One hand movement of this lever locks a drone's folding arm. It turns on an 8 mm pin in the frame, between posts 17.6 mm apart, and carries a second 8 mm pin 107 mm away; from that one a 6 mm hexagon stud runs back along the lever to a pin in the arm. An M4 screw through the second pin holds the stud; its head is 7 mm wide and reaches 7 mm from that pin's middle. As the arm folds, the stud turns some 150° in the lever, and the head swings out through the lever's back. When shut, the arm's pin lies 25 mm from the pivot and 2.6 mm outside the line of the lever's pins, in ears that reach 8.5 mm further out, are wider than the gap between the posts and stop the lever. The lever then carries 1.36 kN between its pins at full throttle. A magnet, 6 x 3 mm, must face the arm 126 mm from the pivot, 4 mm below the line of the pins. Fingers may need no more than 100 N. 8000 a year, outdoors.

The load runs straight from pin to pin, but the arm's ears are in the way. So the lever arches over them: its underside is 11 mm above the pin line, where it comes to rest on them, and the arch is 14 mm deep. There 1.36 kN at a lever of 18 mm bends it with 24 N m, which with the direct pull gives about 54 MPa in the fluted section. At the arch's inner corner I estimate 103 MPa, against a yield of 160.

Beyond the ears the lever comes down to the pin line and becomes a channel, about 9 mm wide, in which the stud lies. Its two cheeks, some 4 mm thick, sit on the line of pull.

The width is 17 mm, to turn freely between the posts. The tail reaches 156 mm from the pivot for a long grip. A round pocket in the heel takes the magnet.

Die-cast A380 gives arch, channel and pocket in one shot, the last two with a slide. Flutes, 6.5 mm deep from each side, leave a web of 4 mm, and only the pin holes are reamed.

The part in build123d (millimetres):

```python
"""Latch handle. A deep arch over the arm's ears, then a channel whose cheeks lie on the line of pull."""

import math
from collections import namedtuple
from build123d import *

DRAFT = 1
PIN_D = 8
HANDLE_REACH = 107
HANDLE_W = 17
SLOT_W = 8.4
HANDLE = [(-8, -8, 7.5), (9, -8, 7.5), (10.5, 11, 8), (39.5, 11, 8), (44, -3.5, 4), (96, -5, 12), (102, -8, 8), (113, -8, 8), (119, -4, 3), (131, -4, 1.5), (132.5, 12, 5), (156, 12, 1.5),
          (156, 16, 1.5), (130, 16, 8), (119, 8, 8), (97, 8, 30), (64, 13, 40), (39, 25, 25), (5, 25, 14), (-8, 6, 7)]
HANDLE_FLUTES = [[(-1, 9, 0.6), (7.5, 8, 1), (11.5, 15.5, 5), (50, 15.5, 0.8), (37, 21, 10), (7.5, 21, 7)], [(119, 2, 1), (128.5, 2, 1), (129.5, 11.5, 1)]]
HANDLE_CHANNEL = [(30, -10), (128.5, -10), (116.5, -0.5), (116, 20), (81.3, 20), (81, 6, 2), (36, 11), (30, 11)]
MAGNET, MAGNET_AT = (6, 3), (126, -4)       # in the handle's heel
PITCH = {3: 0.5, 4: 0.7, 6: 1}
sin, cos, tan = (lambda a, f=f: f(math.radians(a)) for f in (math.sin, math.cos, math.tan))
HERE = Location()
ALONG_Y = Location(Plane.XZ)
SIDES = (1, -1)


def point(place, *xyz):
    return (place * Pos(*xyz)).position


def way(place, *xyz):
    return (point(place, *xyz) - place.position).normalized()


def rect(w, h, r=0, x=0, y=0):
    return [(x + i * w / 2, y + j * h / 2, r) for i, j in ((1, 1), (-1, 1), (-1, -1), (1, -1))]


def span(x0, x1, y0, y1, r=0):
    return rect(abs(x1 - x0), abs(y1 - y0), r, (x0 + x1) / 2, (y0 + y1) / 2)


def outline(corners, inset=0):
    """The sketch of an outline, moved in by inset."""
    spots = [Vector(c[0], c[1]) for c in corners]
    hand = math.copysign(1, sum(p.cross(q).Z for p, q in zip(spots, spots[1:] + spots[:1])))
    runs = []
    for corner, before, p, after in zip(corners, spots[-1:] + spots[:-1], spots, spots[1:] + spots[:1]):
        a, b = (p - before).normalized(), (after - p).normalized()
        p += Vector(-a.Y - b.Y, a.X + b.X) * (hand * inset / (1 + a.dot(b)))
        if len(corner) < 3 or not corner[2]:
            runs.append([p])
            continue
        r, half = max(corner[2] - math.copysign(1, a.cross(b).Z * hand) * inset, 0.3), a.get_angle(b) / 2
        runs.append([p - a * r * tan(half), p + (b - a).normalized() * r * (1 / cos(half) - 1), p + b * r * tan(half)])
    edges = []
    for run, following in zip(runs, runs[1:] + runs[:1]):
        edges += [Edge.make_three_point_arc(*run)] if len(run) == 3 else []
        edges += [Edge.make_line(run[-1], following[0])] if (following[0] - run[-1]).length > 1e-6 else []
    return Face(Wire(edges))


def pad(corners, z0, z1, draft=DRAFT, at=HERE, inset=0, lean=0, mode=Mode.ADD):
    """An outline at z0, raised or sunk to z1; it narrows by the draft, and may lean toward y."""
    foot = at * Pos(0, 0, z0) * outline(corners, inset)
    if not draft and not lean:
        return extrude(foot, z1 - z0, dir=way(at, 0, 0, 1), mode=mode)
    return loft([foot, at * Pos(0, (z1 - z0) * tan(lean), z1) * outline(corners, inset + abs(z1 - z0) * tan(draft))], ruled=True, mode=mode)


def twin_pad(corners, z, draft=DRAFT, at=HERE, inset=0, mode=Mode.ADD):
    """An outline on a parting at z = 0, raised by z to both sides."""
    return loft([at * Pos(0, 0, h) * outline(corners, inset + abs(h) * tan(draft)) for h in (-z, 0, z)], ruled=True, mode=mode)


def turned(profile, at=HERE, mode=Mode.ADD):
    """A profile of (radius, z) revolved about z."""
    return revolve(at * ALONG_Y * outline(profile), Axis(at.position, way(at, 0, 0, 1)), mode=mode)


def peg(d, z0, z1, draft=0, at=HERE, mode=Mode.ADD):
    return turned([(0, z0), (d / 2, z0), (d / 2 - abs(z1 - z0) * tan(draft), z1), (0, z1)], at, mode)


CUT, KEEP, ASIDE = Mode.SUBTRACT, Mode.INTERSECT, Mode.PRIVATE
Drilling = namedtuple("Drilling", "at along d depth thread reamed sink", defaults=[0])


def drilled(place, d, depth, reamed=False):
    """A hole that starts at place and runs down its -z."""
    return Drilling(place.position, way(place, 0, 0, -1), d, depth, 0, reamed)


def drill(holes):
    tools = []
    for hole in holes:
        r, core = hole.d / 2, (hole.d - (PITCH[hole.d] if hole.thread else 0)) / 2
        step = [(r, hole.thread), (core, hole.thread)] if 0 < hole.thread < hole.depth else []
        core = core if step else r
        mouth = [(hole.sink / 2, -1), (hole.sink / 2, 0), (r, hole.sink / 2 - r)] if hole.sink else [(r, -1)]
        profile = [(0, -1), *mouth, *step, (core, hole.depth), (0, hole.depth + core * tan(31))]
        tools.append(turned(profile, Location(Plane(hole.at, z_dir=hole.along)), ASIDE))
    add(tools, mode=CUT)


def handle_holes():
    return [drilled(Pos(x, 0, HANDLE_W / 2), PIN_D, HANDLE_W, True) for x in (0, HANDLE_REACH)]


MAGNET_PLACE = Pos(*MAGNET_AT) * Rot(-90, 0, 0)


def handle_cores():
    """The channel in which the stud lies, open through the lever's back around the second pin for the stud's screw and its key, and the magnet's pocket."""
    with BuildPart(mode=ASIDE) as channel:
        pad(span(HANDLE_CHANNEL[0][0] - 1, HANDLE_CHANNEL[1][0] + 1, -SLOT_W / 2 - 0.4, SLOT_W / 2 + 0.4), 10, -20, 0.7, ALONG_Y)
        pad(HANDLE_CHANNEL, -SLOT_W, SLOT_W, 0, mode=KEEP)
    return [channel.part, peg(MAGNET[0] + 0.4, -7, MAGNET[1], 1, MAGNET_PLACE, ASIDE)]


cast = False

with BuildPart() as handle:
    twin_pad(HANDLE, HANDLE_W / 2)
    for s in SIDES:
        add([pad(flute, s * HANDLE_W / 2, s * 2, 3, mode=ASIDE) for flute in HANDLE_FLUTES], mode=CUT)
        peg(PIN_D - 1, s * HANDLE_W / 2, 0, 1.5, mode=CUT)
    add(handle_cores(), mode=CUT)
    if not cast:
        drill(handle_holes())

result = handle.part
```
